- Holds the only bearing of an upright lead screw in a lifting deck, at the screw's foot.
- Datum: a machined seat on top of a steel beam, 69 mm across, with a 40 mm bore through the remaining 9 mm of plate.
- Bearing: sealed double-row, 12 x 32 x 15.9 mm. Its top must lie 9.9 mm above the seat.
- A 21 mm round nut turns with the screw, directly under the bearing.
- A belt pulley turns above; its 43 mm flange begins 20 mm over the seat.
- Load: up to 800 N downward, and about 100 N of belt pull sideways.
- The screw must stand square to the seat and on the bore's centre.
- 80 a year, for a dry interior.

Squareness and centring come from one chucking: the bearing bore, the spigot and the flange's underside are turned together in 6061.

The bearing's top is fixed, so its lower face lies 6 mm below the seat. A 3 mm lip carries it there and takes the 800 N. The lip's 27 mm bore clears the turning nut by 3 mm all round. The spigot is 39.96 mm across for the 40 mm bore, and 9 mm long, so it ends about flush with the beam's underside.

The 68 mm flange is 6 mm thick and held by four M5 screws on a 56 mm circle. Above it a 42 mm collar rises to 14 mm, which leaves 6 mm under the pulley. Its groove takes a circlip right over the bearing, so the screw can't lift out. Outside the groove 4.15 mm of wall remains.

The part in FreeCAD (millimetres):

```python
"""Bearing housing."""

import math
import FreeCAD as App
import Part
from FreeCAD import Vector


def sin(a):
    return math.sin(math.radians(a))


def cos(a):
    return math.cos(math.radians(a))


def ring(d, count, first=0):
    """Places on a pitch circle."""
    return [(d / 2 * cos(first + 360 * k / count), d / 2 * sin(first + 360 * k / count)) for k in range(count)]


def turned(profile):
    """A solid of revolution about z from corners (diameter, z)."""
    points = [Vector(d / 2, 0, z) for d, z in profile]
    face = Part.Face(Part.makePolygon(points + points[:1]))
    return face.revolve(Vector(0, 0, 0), Vector(0, 0, 1), 360)


def drilled(d, places, z0, z1):
    """Holes along z from the mouth at z0 to z1."""
    return [Part.makeCylinder(d / 2, abs(z1 - z0), Vector(x, y, min(z0, z1))) for x, y in places]


HOUSING_PILOT = 40
HOUSING_SCREWS = ring(56, 4, 45)


def groove(at, width, d, other):
    return turned([(d, at), (other, at), (other, at + width), (d, at + width)])


BEARING_OD = 32
BEARING_W = 15.9
BEARING_AT = -6
BEARING_TOP = BEARING_AT + BEARING_W
HOUSING_FLANGE, HOUSING_TOP = 6, 14
HOUSING_GROOVE = (BEARING_TOP, 1.3, 33.7)  # DIN 472 for 32
HOUSING = [(27, -9), (HOUSING_PILOT - 1.04, -9), (HOUSING_PILOT - 0.04, -8.5), (HOUSING_PILOT - 0.04, 0), (67, 0), (68, 0.5),
           (68, HOUSING_FLANGE - 0.5), (67, HOUSING_FLANGE), (42, HOUSING_FLANGE), (42, HOUSING_TOP - 0.5),
           (41, HOUSING_TOP), (BEARING_OD + 1, HOUSING_TOP), (BEARING_OD, HOUSING_TOP - 0.5), (BEARING_OD, BEARING_AT), (27, BEARING_AT)]

housing = turned(HOUSING)
housing = housing.cut(groove(*HOUSING_GROOVE, 30))
for hole in drilled(5.5, HOUSING_SCREWS, HOUSING_FLANGE, 0):
    housing = housing.cut(hole)

result = housing
Part.show(result)
```
